This plate closes the frame of a pneumatic slide and carries a small cylinder whose sliding block sets a shorter stroke.

Datum: main axis, y sideways, z up; inner face x = 0, outward +x.

- Two 10 mm posts at (14.14, 14.14) and (−14.14, −14.14), held by M5 screws from outside.
- The rod screw, with a 12 mm washer, goes in from outside on the axis, and a key must reach it. At full stroke its 10 mm head comes to x = 4.1.
- Small cylinder stands at z = −4.3; M3 screws at y = 34 and 51, x = 3.5.
- The block's key, y = 37.5 to 42.5, travels between z = −30 and −14 and reaches x = 6.4.
- Two 4 mm sensors face the key from +y, at z = −15.5 and −28.5.
- 245 N on a tongue at (29.7, −26.5). Without the tongue, an 8 mm bumper reaches x = 0.5 untouched.
- Outside: bracket screws M5 at y = −15.5 and 12.5, z = 0; 3 mm dowels at y = −20.5 and 17.5, z = −7.
- Low mass; 250 yearly.

Seven neighbours meet here, so one milled plate has a place for each. It is 6061, 7 mm thick, anodised. Post seats and key slot are cut in the same set-up.

The thickness suits the M3 screws in the arm's top edge: they leave 2 mm of metal on each side. The posts sit in pockets 2 mm deep, with countersunk screws behind them.

A slot 5.1 mm wide and 22 mm long guides the key with 0.05 mm on each side. The sensors enter from the arm's end, in reamed holes that open into this slot, and M2 screws from outside hold them. The tap drill for the M3 screw at y = 51 breaks about 1 mm into the upper sensor's hole, though the screw ends 1.7 mm short of it. The M2 threads open into the sensor holes too. These holes are therefore reamed last, after the M3 and M2 threads are cut, so that no burr is left in the sensor's way. The program notes this order beside the holes.

A spot face 9 mm across and 1 mm deep keeps the bumper 0.5 mm clear at full stroke. The lowered tongue lies across it. A 12.5 mm hole admits the rod screw, its washer and the key.

Two pockets in the outer face, 6 mm deep, save about 17 g. The cost is some spring in the plate at the short stop.

CAD program (build123d, mm):

```python
"""End plate. X, Y and Z here are the brief's y, z and x, from the same origin."""

from math import radians, sqrt, tan
from types import SimpleNamespace as Sizes
from build123d import *

AXIS_HEIGHT = 36.5
EDGE = 0.4  # chamfer on the edges of the plates
LEAD = 0.3  # lead-in at the mouth of a hole
CORNER = 0.8  # radius on the corners of the plates
PITCH = {2: 0.4, 3: 0.5, 4: 0.7, 5: 0.8, 6: 1.0}
TAP_DRILL = {2: 1.6, 3: 2.5, 4: 3.3, 5: 4.2, 6: 5.0}
CLEARANCE = {3: 3.4, 4: 4.5, 5: 5.5, 6: 6.6}
WASHER = {3: (3.2, 7, 0.5), 6: (6.4, 12, 1.6)}  # ISO 7089: bore, outside, thickness
DRILL_POINT = 0.5 / tan(radians(59))  # height of a 118 degree point, in diameters
SMALL = Sizes(
    bore=12, stroke=10, rod=6, length=31, ports=(9, 26), stand_out=5.5, flats=(5, 3), thread=3, thread_depth=6.5,
    mouth=13, mouth_depth=2.3, nose=7.8, nose_depth=0.3,
    chamber=(7.7, 28.5), orifice=1.5, bumper_d=9, bumpers=(2.4, 3.4),  # inside, without its seals
)
POST_PITCH = 40
POST_D = 10
POST_AT = [(s * POST_PITCH / 2 / sqrt(2),) * 2 for s in (1, -1)]
POST_POCKET = 2
POST_THREAD = 5
POST_SCREW_SINK = 11.4
PLATE_HALF, PLATE_TOP = 23.75, 26
STOP_AT = (29.7, -26.5)
PAD_SEAT = (9, 1)  # spot face for its pad in the end plate; the lowered tongue lies across it
END_T = 7
SHELF_END, SHELF_TOP, SHELF_R = 55.5, -4.3, 3.5
END_POCKET = Sizes(rim=2.5, r=5.2, deep=6)  # two lightening pockets in the end plate's outer face
TOP_POCKET = Sizes(end=6.5, near=5, far=9.5)  # y of its end at the post, and z of its lower edge at the rim and there
FOOT_POCKET = Sizes(end=23, top=-22, crown=(-1, 9), rise=7.5, end_top=-26)  # y of its end, z of its top; it rises under the access hole and falls to its end
ACCESS_D = 12.5  # the rod screw, its washer and its key pass through the end plate
DOWEL_D = 3
DOWEL_PRESS = 0.02
SMALL_AT = (30, 42.5)
SMALL_HOLES = 17
SMALL_SCREW = 3
SHELF_THREAD_DEPTH = 8.5
BLOCK_Y = (37.5, 53)
BLOCK_H = 9.5
BLOCK_PLAY = 0.1  # behind the block and round its key
BLOCK_LIFT = 0.2
SHOULDER_TOP = SHELF_TOP - SMALL.stand_out - WASHER[SMALL.thread][2]
BLOCK_TOP = SHOULDER_TOP - BLOCK_LIFT
KEY_W = 5
KEY_H = 6
KEY_Y = BLOCK_Y[0] + KEY_W / 2
KEY_BOTTOM = BLOCK_TOP - BLOCK_H
SENSOR_D = 4
SWITCH_POINT = 1.5  # the key is the sensors' flag: it half covers each this far from its end of the stroke
SENSOR_Z = (KEY_BOTTOM + KEY_H - SWITCH_POINT, KEY_BOTTOM - SMALL.stroke + SWITCH_POINT)
SENSOR_SLIP = 0.03
SENSOR_IN = 2.85
SENSOR_SCREW = 2
SENSOR_SCREW_Y = 47
SENSOR_THREAD_DEPTH = 3
BRACKET_Y = -1.5
BRACKET_SCREW, BRACKET_SCREWS = 5, 28  # thread and pitch of the leg's screws
BRACKET_DOWELS, BRACKET_DOWEL_Z = 38, -7  # pitch and height of two dowels
BRACKET_DOWEL_HOLE = 5.7
PLUG_W = 14.4
CONTACT_AT = 8.5
SLEEVE_L = 24
KEY_SLOT = Sizes(w=KEY_W + BLOCK_PLAY, long=KEY_H + SMALL.stroke + KEY_W + 1, z=KEY_BOTTOM + (KEY_H - SMALL.stroke) / 2)


def pair(pitch, middle=0):
    return [middle - pitch / 2, middle + pitch / 2]


def drilled_depth(thread, depth):
    """Full-diameter depth of the tap drill under a blind thread."""
    return depth + 2 * PITCH[thread]


class Revolved(BasePartObject):
    """A solid of revolution about Z, from a half section of (radius, z)."""

    def __init__(self, section, mode=Mode.ADD):
        corners = [(r, 0, z) for k, (r, z) in enumerate(section) if (r, z) != section[k - 1]]
        super().__init__(Solid.revolve(Face(Wire.make_polygon(corners)), 360, Axis.Z), mode=mode)


class Drilled(Revolved):
    """A hole down from the face, with a lead-in; point: it ends in the drill's cone."""

    def __init__(self, d, depth, lead=LEAD, point=False):
        tip = depth + point * DRILL_POINT * d
        super().__init__([(0, 0), (d / 2 + lead, 0), (d / 2, -lead), (d / 2, -depth), (0, -tip)], Mode.SUBTRACT)


class Tapped(Revolved):
    """A tapped hole down from the face; drilled: depth of the tap drill under a blind thread."""

    def __init__(self, thread, depth, drilled=None):
        r, core = thread / 2, TAP_DRILL[thread] / 2
        end = [(core, -depth), (core, -drilled), (0, -drilled - 2 * core * DRILL_POINT)] if drilled else [(0, -depth)]
        super().__init__([(0, 0), (r, 0), (r, -depth), *end], Mode.SUBTRACT)


class Outline(BaseSketchObject):
    """A face through corners (x, y, radius)."""

    def __init__(self, corners, mode=Mode.ADD):
        face = Face(Wire.make_polygon([c[:2] for c in corners]))
        for x, y, r in corners:
            if r:
                face = face.fillet_2d(r, [face.vertices().sort_by_distance((x, y, 0))[0]])
        super().__init__(face if face.normal_at().Z > 0 else -face, mode=mode)


def facing(origin, way):
    """A work plane on a face, which looks the given way."""
    return Plane(origin, z_dir=way)


END_OUTLINE = [
    (-PLATE_HALF, -AXIS_HEIGHT, CORNER), (SHELF_END, -AXIS_HEIGHT, CORNER), (SHELF_END, SHELF_TOP, CORNER), (PLATE_HALF, SHELF_TOP, SHELF_R),
    (PLATE_HALF, PLATE_TOP, CORNER), (-PLATE_HALF, PLATE_TOP, CORNER),
]
BRACKET_SCREWS_AT = [(y, 0) for y in pair(BRACKET_SCREWS, BRACKET_Y)]
BRACKET_DOWELS_AT = [(y, BRACKET_DOWEL_Z) for y in pair(BRACKET_DOWELS, BRACKET_Y)]
SMALL_SCREWS_Y = pair(SMALL_HOLES, SMALL_AT[1])
SENSOR_SCREWS_AT = [(SENSOR_SCREW_Y, z) for z in SENSOR_Z]


def end_pockets():
    """One above the bracket's screws, and one along the end plate's foot."""
    side, top, bottom = END_POCKET.rim - PLATE_HALF, PLATE_TOP - END_POCKET.rim, END_POCKET.rim - AXIS_HEIGHT
    t, f = TOP_POCKET, FOOT_POCKET
    (start, end), crown = f.crown, f.top + f.rise
    upper = [(side, t.near), (t.end, t.far), (t.end, top), (side, top)]
    foot = [(end, crown), (start, crown), (start - f.rise, f.top), (side, f.top), (side, bottom), (f.end, bottom), (f.end, f.end_top)]
    return [[(*corner, END_POCKET.r) for corner in pocket] for pocket in (upper, foot)]


def at(x, y, z):
    return [x, y, z + AXIS_HEIGHT]


def point(place, x=0, y=0, z=0):
    return list((place * Pos(x, y, z)).position)


def way(place, x=0, y=0, z=0):
    return list((place * Pos(x, y, z)).position - place.position)


PLUG = Plane((162, 80, PLUG_W / 2), x_dir=(-1, 0, 0), z_dir=(0, 1, 0)).location
BUNDLE = [(at(83, -6, -22.5), (0.6, -0.6, -0.6)), (at(96, -17, -30), (0.9, -0.45, -0.2)), (at(118, -16, -30.5), (1, 0.3, 0)),
          (at(146, 2, -30.5), (0.7, 0.7, 0)), (at(160, 30, -30), (0.2, 1, 0.02)), (point(PLUG, z=-SLEEVE_L - 2.5), (0, 1, 0))]
STATIONS = [Plane(place, x_dir=Vector(heading).cross(Vector(0, 0, 1)), z_dir=heading).location for place, heading in BUNDLE]


def lead(d, finish, start, run, lie):
    """A lead from its sensor, through the points of its own run, then along the bundle at its lie there."""
    bundle = [["frame", point(station, *lie), way(station, z=1)] for station in STATIONS]
    end = ["frame", point(STATIONS[-1], *lie, 8), way(PLUG, z=1)]
    return {"d": d, "finish": finish, "through": [["frame", *start], *[["frame", at(*p), list(heading)] for p, heading in run], *bundle, end]}


def core(d, lie, pin):
    """One core, from the end of its lead's jacket to its contact."""
    ahead = way(PLUG, z=1)
    return {"d": d, "finish": "black plastic", "through": [["frame", point(STATIONS[-1], *lie, 8), ahead], ["frame", point(PLUG, *pin, -1), ahead], ["frame", point(PLUG, *pin, CONTACT_AT), ahead]]}


with BuildPart() as plate:
    with BuildSketch():
        Outline(END_OUTLINE)
    extrude(amount=END_T)
    chamfer(plate.faces().filter_by(Plane.XY).edges(), EDGE)
    with BuildSketch():
        with Locations((KEY_Y, KEY_SLOT.z)):
            SlotOverall(KEY_SLOT.long, KEY_SLOT.w, rotation=90)
    extrude(amount=END_T, mode=Mode.SUBTRACT)
    chamfer(plate.faces().sort_by(Axis.Z)[0].inner_wires()[0].edges(), LEAD)
    with BuildSketch(Plane.XY.offset(END_T)):
        for pocket in end_pockets():
            Outline(pocket)
    extrude(amount=-END_POCKET.deep, mode=Mode.SUBTRACT)
    with Locations(*[facing((y, z, 0), (0, 0, -1)) for y, z in POST_AT]):
        Drilled(POST_D, POST_POCKET)
    with Locations(facing((0, 0, 0), (0, 0, -1))):
        Drilled(ACCESS_D, END_T)
    with Locations(facing((*STOP_AT, 0), (0, 0, -1))):
        Drilled(*PAD_SEAT, lead=0)
    with Locations((0, 0, END_T)):
        with Locations(*POST_AT):
            Drilled(CLEARANCE[POST_THREAD], END_T, lead=(POST_SCREW_SINK - CLEARANCE[POST_THREAD]) / 2)
        with Locations(*BRACKET_SCREWS_AT):
            Tapped(BRACKET_SCREW, END_T)
        with Locations(*BRACKET_DOWELS_AT):
            Drilled(DOWEL_D - DOWEL_PRESS, BRACKET_DOWEL_HOLE)
        with Locations(*SENSOR_SCREWS_AT):
            Tapped(SENSOR_SCREW, SENSOR_THREAD_DEPTH)
    with Locations(*[facing((y, SHELF_TOP, END_T / 2), (0, 1, 0)) for y in SMALL_SCREWS_Y]):
        Tapped(SMALL_SCREW, SHELF_THREAD_DEPTH, drilled_depth(SMALL_SCREW, SHELF_THREAD_DEPTH))
    with Locations(*[facing((SHELF_END, z, SENSOR_IN), (1, 0, 0)) for z in SENSOR_Z]):  # ream these last: an M3 tap drill and the M2 threads break into them
        Drilled(SENSOR_D + SENSOR_SLIP, SHELF_END - KEY_Y)

result = plate.part
```
